- Output of a micro servo: takes the last gear's drive and turns the user's arm.
- Datum: top of the housing's turret, z = 0.
- Driven by a pinion: module 0.22, 10 teeth, 20°, shift +0.42, 4.4 mm away, teeth from −5.6 to −2.7.
- Turret bore: 4 mm, from −1.55 to 0. It guides the part and must also take a pull on the arm.
- Gears below reach −5.6, and −5.3 near the axis.
- Stop shoulders at ±95° from centre, radius 2.4 to 3.5 mm, from −2.55 to −1.55. At centre the pinion is opposite the stop's contact.
- Stock arms: 20-tooth spline, 3.9 mm over the tips, ending 3.2 mm above the turret, M2 screw.
- A 1.19 mm sensor shaft with a flat 0.4 mm from its axis enters from below, up to −3.4. At centre the flat faces away from the pinion. It starts at −5.1, where the shaft's full round carries this part against a push on the arm. It must follow without play.
- Stall torque 0.118 N m. Exposed to outdoor air at the top.
- 50,000 a year.

One piece carries the torque from teeth to spline, so nothing can slip between them. Stainless 420 resists the weather at the exposed end and hardens for the teeth. Metal injection moulding forms wheel, lug and spline together.

The wheel has 30 teeth and a 2.4 mm face. Its tooth load is 0.118 N m / 3.3 mm = 36 N. A groove in the underside, 1.6 mm deep, keeps the walls even for sintering. The stop lug is 1 mm wide and stands on two teeth that never reach the pinion within ±95°.

Above the wheel, a 4.5 mm hub has a shoulder that meets the turret when the arm is pulled. The 3.98 mm journal is ground after hardening, true to the shaft's hole.

That hole is broached to a 1.18 mm D, so the shaft presses in and its flat sets the angle. The M2 thread is 3 mm deep from the top and leaves about 0.7 mm of metal under the spline's grooves.

CAD program (build123d, mm):

```python
"""Output gear, standing on z = 0, which is 5.2 mm below the turret's top, with its stop lug toward +X.

TURRET_TOP, SPLINE_FOOT, SPLINE_TIP, OUTPUT_Z and the other gears' z count from a seam of the housing, 7.7 mm below the turret's top.
"""

import math
from collections import namedtuple
from functools import cache
from build123d import *

DRAFT = 0.5
EDGE_ROUND = 0.2
TURRET_TOP = 7.7
TURRET_BORE = 4
Gear = namedtuple("Gear", "module teeth shift thinned addendum dedendum angle", defaults=[0.005, 1, 1.3, 20])  # thinned: mm off the teeth, for backlash
WHEEL_2 = Gear(0.15, 45, -0.4, 0.02)
PINION_2, WHEEL_3 = Gear(0.16, 13, 0.35), Gear(0.16, 42, -0.35, 0.02)
PINION_3, WHEEL_4 = Gear(0.2, 11, 0.4), Gear(0.2, 33, -0.4, 0.015)
PINION_4, OUTPUT_WHEEL = Gear(0.22, 10, 0.42), Gear(0.22, 30, -0.42, 0.01)


def centres(pinion, wheel):
    return pinion.module * (pinion.teeth + wheel.teeth) / 2


def tip_d(gear):
    return gear.module * (gear.teeth + 2 * gear.addendum + 2 * gear.shift)


OUTPUT_X = 5.4
PIN_A_X = OUTPUT_X - centres(PINION_4, OUTPUT_WHEEL)
RUN_FIT, JOURNAL_FIT, PRESS_FIT = 0.01, 0.02, 0.01  # on the diameter; with the thinned teeth they leave the output 1 degree of play
LEAD_IN = 0.1
WHEEL_GAP = 0.4  # between wheels that lie over each other, more than their end play
PIN_A_D = 1
SPINDLE_BORE = 1.2
Cluster = namedtuple("Cluster", "x z wheel face pinion length bore driven_from drives_toward")  # a double gear; z is its wheel's flat side
GEAR_2 = Cluster(PIN_A_X, -1.1, WHEEL_2, 0.6, PINION_2, 2.07, PIN_A_D + RUN_FIT, 180, 0)
GEAR_3 = Cluster(OUTPUT_X, GEAR_2.z + GEAR_2.face + WHEEL_GAP, WHEEL_3, 0.7, PINION_3, 2.5, SPINDLE_BORE, 180, 180)
GEAR_4 = Cluster(PIN_A_X, GEAR_3.z + GEAR_3.face + WHEEL_GAP, WHEEL_4, 1.1, PINION_4, 4, PIN_A_D + RUN_FIT, 0, 0)
SPLINE, SPLINE_D, SPLINE_TIP, SPLINE_CHAMFER = Gear(0.19, 20, 0.2, angle=30), 3.9, 10.9, 0.3  # 20-tooth micro servo spline
SPLINE_FOOT, SPLINE_RUN_OUT = TURRET_TOP + 0.2, 0.5
ARM_THREAD, ARM_PITCH, ARM_COUNTERSINK = 2, 0.4, 2.3  # M2, for the arm's screw
ARM_THREAD_DEEP, ARM_DRILL_DEEP = 3, 5.4
OUTPUT_Z, OUTPUT_FACE = GEAR_4.z + GEAR_4.face + WHEEL_GAP, 2.4
OUTPUT_LENGTH = SPLINE_TIP - OUTPUT_Z
HUB_D, HUB_HIGH, JOURNAL_D = 4.5, 1.1, TURRET_BORE - JOURNAL_FIT  # the hub's shoulder takes a pull on the arm
CORING_DS, CORING_DEEP = (2.4, 4.7), 1.6  # a groove in the wheel's underside keeps its walls even
STOP_WIDTH, STOP_REACH, STOP_HIGH = 1, 3.4, 1
SPINDLE_D = SPINDLE_BORE - RUN_FIT
OUTPUT_FLAT = 0.4
UP = (Align.CENTER, Align.CENTER, Align.MIN)
SLOPE = math.tan(math.radians(DRAFT))


def level(z):
    return Plane.XY.offset(z)


def edges_at(part, z):
    return [e for e in part.edges() if e.bounding_box().size.Z < 1e-4 and abs(e.center().Z - z) < 1e-4]


def d_plan(d, flat, z=0):
    """A round with one flat, toward +X."""
    with BuildSketch(level(z)) as plan:
        Circle(d / 2)
        with Locations((flat, 0)):
            Rectangle(d, d, align=(Align.MIN, Align.CENTER), mode=Mode.SUBTRACT)
    return plan.sketch


def drill_point(d):
    return d / 2 / math.tan(math.radians(59))


def turned(profile):
    """A half section of (radius, height), to be revolved about Z."""
    with BuildSketch(Plane.XZ) as section:
        Polygon(*profile, align=None)
    return section.sketch


def tooth_gaps(gear, z=0, tooth_at=0):
    """The gaps between involute teeth, each with one round for its root; one tooth points to the angle tooth_at."""
    m, angle = gear.module, math.radians(gear.angle)
    pitch_r = m * gear.teeth / 2
    base_r, root_r, out_r = pitch_r * math.cos(angle), pitch_r - m * (gear.dedendum - gear.shift), tip_d(gear) / 2 + m / 20
    thick = m * (math.pi / 2 + 2 * gear.shift * math.tan(angle)) - gear.thinned

    def pressure(r):
        return math.acos(base_r / max(r, base_r))

    def flank(r, side):
        turn = side * (math.pi / gear.teeth - thick / 2 / pitch_r - math.tan(angle) + angle + math.tan(pressure(r)) - pressure(r))
        return r * math.cos(turn), r * math.sin(turn)

    def floor(r):
        """The lowest point of the round that touches both flanks at r."""
        x, y = flank(r, 1)
        lean = math.atan2(y, x) + pressure(r)
        return x - y * (1 - math.sin(lean)) / math.cos(lean)

    form_r = root_r
    for _ in range(30):
        form_r += root_r - floor(form_r)
    start = max(base_r, form_r)
    radii = [start + (out_r - start) * (k / 4) ** 2 for k in range(5)]
    with BuildSketch(mode=Mode.PRIVATE) as gap:
        with BuildLine():
            for side in (-1, 1):
                ThreePointArc(*[flank(r, side) for r in radii[:3]])
                ThreePointArc(*[flank(r, side) for r in radii[2:]])
                if form_r < base_r:
                    Line(flank(form_r, side), flank(base_r, side))
            ThreePointArc(flank(form_r, -1), (root_r, 0), flank(form_r, 1))
            Polyline(flank(out_r, -1), (out_r + m, 0), flank(out_r, 1))
        make_face()
    with BuildSketch(level(z)) as gaps:
        with PolarLocations(0, gear.teeth, start_angle=tooth_at + 180 / gear.teeth):
            add(gap.sketch)
    return gaps.sketch


def output_blank(journal_d=JOURNAL_D):
    """Wheel, hub, journal, spline and lug, without the holes."""
    top, tip, hub, journal, spline = OUTPUT_LENGTH, tip_d(OUTPUT_WHEEL) / 2, HUB_D / 2, journal_d / 2, SPLINE_D / 2
    shoulder, foot = OUTPUT_FACE + HUB_HIGH, SPLINE_FOOT - OUTPUT_Z
    with BuildPart() as part:
        revolve(turned([(0, 0), (tip, 0), (tip, OUTPUT_FACE), (hub, OUTPUT_FACE), (hub, shoulder), (journal, shoulder), (journal, foot - 2 * LEAD_IN), (spline, foot),
                        (spline, top - SPLINE_CHAMFER), (spline - SPLINE_CHAMFER, top), (0, top)]), Axis.Z)
        extrude(tooth_gaps(OUTPUT_WHEEL, 0, 180 / OUTPUT_WHEEL.teeth), OUTPUT_FACE, mode=Mode.SUBTRACT)
        with BuildPart(mode=Mode.SUBTRACT):  # the spline's grooves, which run out above the turret
            extrude(tooth_gaps(SPLINE, foot), top - foot)
            with Locations((0, 0, foot)):
                Cone(spline + LEAD_IN / 2, spline - SPLINE_CHAMFER, SPLINE_RUN_OUT, align=UP, mode=Mode.SUBTRACT)
        with Locations((ARM_THREAD / 2, 0)):  # the lug that meets the stops stands on two teeth that never mesh
            Box(STOP_REACH - ARM_THREAD / 2, STOP_WIDTH, OUTPUT_FACE + STOP_HIGH, align=(Align.MIN, Align.CENTER, Align.MIN))
        inner, outer, lean = CORING_DS[0] / 2, CORING_DS[1] / 2, 2 * SLOPE * CORING_DEEP
        with BuildPart(mode=Mode.SUBTRACT) as coring:
            revolve(turned([(inner, 0), (outer, 0), (outer - lean, CORING_DEEP), (inner + lean, CORING_DEEP)]), Axis.Z)
            fillet(edges_at(coring, CORING_DEEP), EDGE_ROUND)
    return part.part


def shaft_seat_plan(stock=0):
    """The output's D-hole, a press fit on the sensor shaft."""
    return d_plan(SPINDLE_D - PRESS_FIT - 2 * stock, OUTPUT_FLAT - PRESS_FIT / 2 - stock)


@cache
def make_output_gear():
    top, thread, core, mouth = OUTPUT_LENGTH, ARM_THREAD / 2, (ARM_THREAD - ARM_PITCH) / 2, SPINDLE_D / 2 + LEAD_IN
    with BuildPart() as part:
        add(output_blank())
        revolve(turned([(0, top), (ARM_COUNTERSINK / 2, top), (thread, top - ARM_COUNTERSINK / 2 + thread), (thread, top - ARM_THREAD_DEEP), (core, top - ARM_THREAD_DEEP),
                        (core, top - ARM_DRILL_DEEP + drill_point(2 * core)), (0, top - ARM_DRILL_DEEP)]), Axis.Z, mode=Mode.SUBTRACT)
        extrude(shaft_seat_plan(), top, mode=Mode.SUBTRACT)
        Cone(mouth, 0, mouth, align=UP, mode=Mode.SUBTRACT)
    return part.part


result = make_output_gear()
```
